- Needed: a side wall for a drone's electronics bay. It holds two 2 mm plates 32 mm apart and closes the side between them.
- Each plate has three 3.2 mm holes for it, at (0, 0) and (±43.8, −10.1) mm; +y is outward. Upper and lower holes are in line.
- At two of the five places a folded arm, a 30 mm tube, lies along the wall with its near side at y = 5. Swung a little further by hand, it stops on the wall.
- Load: a 3 g landing of the 4 kg craft, 118 N, spread over fifteen screw places: about 8 N at each.
- Outdoors in sun and drizzle, −10 to 40 °C. The wall is in full view.
- 15,000 a year, all alike.

Loads are small, while sun and looks matter, so I choose white ASA, which keeps its colour outdoors. At 15,000 a year one injection mould is worth having.

The three holes lie on an arc of 100 mm radius, so the wall follows it: a 2.5 mm band with a boss of about 6 mm at each hole. Its outer face stands 3 mm outside the hole line, and 2.5 mm in the recessed panel at mid height, where the folded arm comes nearest; that leaves 2.5 mm to the arm. The bosses merge into the band on the inner side with 4.5 mm blends.

Thread-forming 3 mm screws enter from both edges. Their pilots are 2.4 mm at the edge and narrow to 2.1 mm at mid height, so a slide from each edge can draw out. Near the edges, where the screws bite, each boss keeps about 1.8 mm of wall round the pilot.

The outside has a recessed panel, 72 x 18 mm and 0.5 mm deep.

CAD program (build123d, mm):

```python
"""Bay wall."""

import math
from build123d import *

PLATE_GAP = 32
WALL_R, WALL_PITCH, WALL_T, WALL_BOSS_D, WALL_BLEND = 100, 26, 2.5, 6, 4.5
WALL_PANEL = (72, 18, 4, 0.5)  # length, height, corner, depth
PILOT_D = 2.4  # for 3 mm thread-forming screws


def polar(radius, angle, about=(0, 0)):
    return about[0] + radius * math.cos(math.radians(angle)), about[1] + radius * math.sin(math.radians(angle))


def turned(profile):
    """The solid that (radius, z) points sweep about Z."""
    with BuildPart() as piece:
        with BuildSketch(Plane.XZ):
            Polygon(*profile, align=None)
        revolve(axis=Axis.Z)
    return piece.part


WALL_BOSSES = [polar(WALL_R, 90 + k * WALL_PITCH, (0, -WALL_R)) for k in (-1, 0, 1)]


def wall_band(inner, outer):
    """The plan of a band between two radii, from end boss to end boss."""
    with BuildSketch() as band:
        with Locations((0, -WALL_R)):
            Circle(outer)
            Circle(inner, mode=Mode.SUBTRACT)
        Polygon((0, -WALL_R), *(polar(2 * WALL_R, 90 + k * WALL_PITCH, (0, -WALL_R)) for k in (-1, 1)), align=None, mode=Mode.INTERSECT)
    return band.sketch


def wall_plan():
    face = WALL_R + WALL_BOSS_D / 2
    with BuildSketch() as plan:
        add(wall_band(face - WALL_T, face))
        with Locations(*WALL_BOSSES[::2]):
            Circle(WALL_BOSS_D / 2)
        with Locations((0, -0.1)):
            Circle(WALL_BOSS_D / 2 - 0.1)
        roots = [v for v in plan.vertices() if abs(math.hypot(v.X, v.Y + WALL_R) - face + WALL_T) < 0.01]
        fillet(roots, WALL_BLEND)
    return plan.sketch


def wall_pilots():
    """Screw holes, tapered toward the middle from both edges."""
    half, waist = PLATE_GAP / 2, PILOT_D / 2 - 0.15
    pilot = turned([(0, -half), (PILOT_D / 2, -half), (waist, 0), (PILOT_D / 2, half), (0, half)])
    return [Pos(*boss) * pilot for boss in WALL_BOSSES]


length, height, corner, depth = WALL_PANEL
face = WALL_R + WALL_BOSS_D / 2
with BuildPart() as panel:
    extrude(wall_band(face - depth, face + 1), amount=PLATE_GAP / 2, both=True)
    with BuildSketch(Plane.XZ):
        RectangleRounded(length, height, corner)
    extrude(amount=2 * WALL_BOSS_D, both=True, mode=Mode.INTERSECT)
with BuildPart() as wall:
    extrude(wall_plan(), amount=PLATE_GAP / 2, both=True)
    add([panel.part, *wall_pilots()], mode=Mode.SUBTRACT)

result = wall.part
```
